A hospital magnet cart needs a cover over one of its side frames, 12 a year. Seen from outside, the frame's toe points right. With x from a datum beyond the toe and z from the floor, the leg runs from x 160 to 1155 and z 92 to 205. The column stands at x 955 to 1155 and meets a lid at z 790. Above z 760 the frame runs forward to x 700. The column's front edge sweeps into the leg with a 240 mm radius and into this top run with 200 mm; the toe's upper corner is rounded to 35 mm and the top run's lower front corner to 25 mm.

Four snap studs get bonded inside the cover, on faces 75 mm out from the frame, at (260, 150), (700, 150), (1062, 260) and (960, 740). A pull bar of 180 × 30 × 12 mm stands upright at x 1062, its underside 65 mm out, on two 17 mm hexagon posts at z 578 and 718. People drag half a tonne by it, so none of that may reach the cover. A doorway leaves 130 mm beside the frame. Expect knocks and disinfectant.

Twelve covers a year don't pay for a mould, so this is 3 mm flame-retardant ABS, vacuum formed over one tool and painted. The walls lean 3° to release, and the front edge is rounded to 18 mm.

The studs' faces lie 75 mm out, so with the sheet the cover is 78 mm deep, well inside the doorway's 130. That also puts the pull bar, whose outer face is at 77, just below the surface where it can't catch on a door frame.

Behind the bar the sheet dips into a pocket 42 mm deep and about 248 × 78 mm at its mouth. It leaves 29 mm behind the bar for fingers. The posts pass through 22 mm holes; a 17 mm hexagon is 19.6 across its corners, so it never touches and the pull goes straight to the frame.

The tool runs on past floor and lid ends, and the cover is cut off there, 0.3 mm short of the lid's seam.

The model, in FreeCAD:

```python
"""Far side cover. x is minus the distance from the datum beyond the toe, y is the height above the floor, and z runs out from the frame's outer face."""

import math
import FreeCAD as App
import Part
from FreeCAD import Vector

WALL = 3
DRAFT, SKIRT = 3, 10  # of forming tools; how far a tool runs on below the trimmed rim
SEAM_PLAY = 0.3  # a cover ends so far short of its seam
SEAM_Z = 790
LEG_X, LEG_Z, CART_BACK, CART_Z = 160, 205, 1155, 92
ARCH_X, ARCH_Z, ARCH_UPPER, ARCH_LOWER, HORN_X = 955, 760, 200, 240, 700
SIDE_DEPTH = 78
GRIP_X, GRIP_Z, GRIP_L, GRIP_W, GRIP_DEPTH, GRIP_PITCH = 1062, 648, 246, 76, 42, 140
GRIP_HOLE = 22


def outline(corners, amount, z):
    """A wire at height z through square corners (x, y, radius), anticlockwise, grown by amount."""
    points = [Vector(x, y, z) for x, y, r in corners]
    arcs = []
    for i, corner in enumerate(points):
        r = corners[i][2]
        before = (corner - points[i - 1]).normalize()
        after = (points(i + 1) if callable(points) else points[(i + 1) % len(points)]) - corner
        after.normalize()
        centre = corner + (after - before) * r
        radius = r + amount * before.cross(after).z  # inside corners shrink as the outline grows
        middle = (before - after).normalize()
        arcs.append((centre - after * radius, centre + middle * radius, centre + before * radius))
    edges = []
    for arc, following in zip(arcs, arcs[1:] + arcs[:1]):
        edges.append(Part.Arc(*arc).toShape())
        edges.append(Part.LineSegment(arc[2], following[0]).toShape())
    return Part.Wire(edges)


def slot(length, width, z):
    """An upright slot around the grip's centre."""
    r, half = width / 2, (length - width) / 2
    low, high = GRIP_Z - half, GRIP_Z + half
    right_low, right_high = Vector(GRIP_X + r, low, z), Vector(GRIP_X + r, high, z)
    left_low, left_high = Vector(GRIP_X - r, low, z), Vector(GRIP_X - r, high, z)
    return Part.Wire([
        Part.LineSegment(right_low, right_high).toShape(),
        Part.Arc(right_high, Vector(GRIP_X, high + r, z), left_high).toShape(),
        Part.LineSegment(left_high, left_low).toShape(),
        Part.Arc(left_low, Vector(GRIP_X, low - r, z), right_low).toShape(),
    ])


def edges_at(shape, z):
    return [e for e in shape.Edges if all(abs(v.Z - z) < 1e-4 for v in e.Vertexes)]


def tray(rim, depth, edge, inset, draft=DRAFT):
    """The body of a formed cover, inset from its outer face: it narrows from the rim up to a flat top with rounded edges."""
    lean = math.radians(draft)
    top = depth - inset
    grown = SKIRT * math.tan(lean) - inset / math.cos(lean)
    body = Part.makeLoft([
        outline(rim, grown, -SKIRT),
        outline(rim, grown - (SKIRT + top) * math.tan(lean), top),
    ], True, True)
    return body.makeFillet(edge - inset, edges_at(body, top))


def cart_side():
    """Leg, column and the horn that runs forward at the top; it goes on above the seam and below the leg."""
    low, high = CART_Z - 60, SEAM_Z + 70
    return [(LEG_X, low, 25), (CART_BACK, low, 25), (CART_BACK, high, 25), (HORN_X, high, 25), (HORN_X, ARCH_Z, 25),
            (ARCH_X, ARCH_Z, ARCH_UPPER), (ARCH_X, LEG_Z, ARCH_LOWER), (LEG_X, LEG_Z, 35)]


def side_cover_body(inset):
    length, width = GRIP_L + 4 + 2 * inset, GRIP_W + 4 + 2 * inset
    height = GRIP_DEPTH + 8 + inset
    bottom = SIDE_DEPTH + 8 - height
    narrowing = 2 * height * math.tan(math.radians(8))
    pocket = Part.makeLoft([
        slot(length - narrowing, width - narrowing, bottom),
        slot(length, width, SIDE_DEPTH + 8),
    ], True, True)
    pocket = pocket.makeFillet(5 + inset, edges_at(pocket, bottom))

    body = tray(cart_side(), SIDE_DEPTH, 18, inset).cut(pocket)
    mouth = [e for e in edges_at(body, SIDE_DEPTH - inset) if abs(e.CenterOfMass.x - GRIP_X) < GRIP_W / 2 + 12]
    return body.makeFillet(6 - inset, mouth)


GRIP_BOLTS = [(GRIP_X, GRIP_Z - GRIP_PITCH / 2), (GRIP_X, GRIP_Z + GRIP_PITCH / 2)]


def make_near_side_cover():
    # The sheet that lies on a tool, trimmed at its rim.
    cover = side_cover_body(0).cut(side_cover_body(WALL))
    cover = cover.common(Part.makeBox(1300, SEAM_Z - SEAM_PLAY - CART_Z, 100 - SEAM_PLAY, Vector(0, CART_Z, SEAM_PLAY)))
    for x, y in GRIP_BOLTS:
        cover = cover.cut(Part.makeCylinder(GRIP_HOLE / 2, 100, Vector(x, y, 0)))
    return cover


piece = make_near_side_cover()

result = piece.mirror(Vector(0, 0, 0), Vector(1, 0, 0))
Part.show(result)
```
